Behind an opening in a furnace's rear panel lie live heater terminals at 230 V. Two of these parts close it, one for each half. Zero is the middle of the opening's lower edge.

- Opening: 700 wide, 680 high.
- Two tubes come out on the centre line and stay connected to their hoses: one of Ø28 at height 360, one of Ø12 at height 190. As the furnace heats up, they rise by up to 7 and 4 mm.
- M6 threads in the panel, for each half: 365 from the centre line at heights 20, 340 and 660; 30 from it at heights −15 and 695.
- Each half must be earthed. The panel is, and the M6 screws have ribs under their flange that bite through paint.
- Wiring comes within about 15 mm of the panel's outer face.
- Room air must enter low down; it leaves through slots higher in the panel. No finger may pass the vents.
- A fitter must be able to take the parts off without opening a gas line.
- 30 a year.

The tubes can't be disconnected, so the cover has to part where they come out. Each half carries half of a 42 mm and half of a 26 mm hole in its inner edge. It moves aside until it clears the tubes, then slides down behind the hoses, and every line stays shut. A 48 mm hole centred on the cold Ø28 tube would clear its rise of 7 mm, but isn't safe: once the tube has risen, 17 mm is open under it, enough for a finger, with 230 V behind. So the hole is 42 mm and its centre lies 3.5 above the cold tube's, which keeps the gap above and below the tube between 3.5 and 10.5 mm, cold or hot. The 26 mm hole leaves 7 round the cold Ø12 tube, which rises by 4, so the gap under it never exceeds 11. Both gaps stay below the 12 mm of the standard test finger.

I laser-cut it from 2 mm DC01 sheet and leave it flat. Without folds it has no inside or outside, so the same piece, turned over, fits the other half. It measures 379 × 740, which laps the opening by 30 mm at the side, top and bottom and leaves 2 mm between the halves.

Ten upright slots near the bottom let air in. They are 60 long but only 6 wide, too narrow for a finger. Five 7 mm holes take the M6 screws, three down the outer edge and one each at top and bottom near the middle. Both faces are painted; the screws' ribs bite through the paint and earth each half.

The model, in CadQuery:

```python
"""Terminal cover."""

import cadquery as cq

SIDES = (-1, 1)
CASE_Z0 = 650
SLOT_L, SLOT_W, SLOT_PITCH = 60, 6, 30  # vents of the panels
HATCH_SLOTS = 10
HATCH_SLOT_ROW = 150
HATCH_X, HATCH_ZS, HATCH_LAP, HATCH_T, HATCH_GAP = 350, (740, 1420), 30, 2, 1  # HATCH_ZS: the opening's lower and upper edge, above the floor
HATCH_SCREW_X, HATCH_SCREW_ZS = 30, (760, 1080, 1400)
AXIS_Z = 1100
PORT_OFFSET = 170
LANCE_TAIL_HOLE = 26
EXHAUST_HOLE, EXHAUST_HOLE_RISE = 42, 3.5  # centred midway in the hot tube's rise of 7, so that no finger passes under it

HATCH_HOLES = [(HATCH_X + HATCH_LAP / 2, z) for z in HATCH_SCREW_ZS] + [(HATCH_SCREW_X, z + k * HATCH_LAP / 2) for k, z in zip(SIDES, HATCH_ZS)]


def make_terminal_cover():
    """Two cover the heater terminals. They part at the tubes, and slide down behind the hoses: no line is opened.
    Here y = 0 lies 90 below the opening's lower edge; x = 0 is the centre line"""
    w = HATCH_X + HATCH_LAP - HATCH_GAP
    h = HATCH_ZS[1] - HATCH_ZS[0] + 2 * HATCH_LAP
    middle = HATCH_GAP + w / 2
    return (
        cq.Workplane("XY")
        .box(w, h, HATCH_T, centered=(True, True, False))
        .edges("|Z").fillet(4)
        .translate((middle, sum(HATCH_ZS) / 2 - CASE_Z0, 0))
        .faces(">Z").workplane(origin=(0, 0, 0))
        .pushPoints([(0, AXIS_Z + EXHAUST_HOLE_RISE - CASE_Z0)]).hole(EXHAUST_HOLE)
        .pushPoints([(0, AXIS_Z - PORT_OFFSET - CASE_Z0)]).hole(LANCE_TAIL_HOLE)
        .pushPoints([(x, z - CASE_Z0) for x, z in HATCH_HOLES]).hole(7)
        # Slots that let room air in
        .center(middle, HATCH_SLOT_ROW)
        .rarray(SLOT_PITCH, 1, HATCH_SLOTS, 1)
        .slot2D(SLOT_L, SLOT_W, 90)
        .cutThruAll()
    )


result = make_terminal_cover()
```
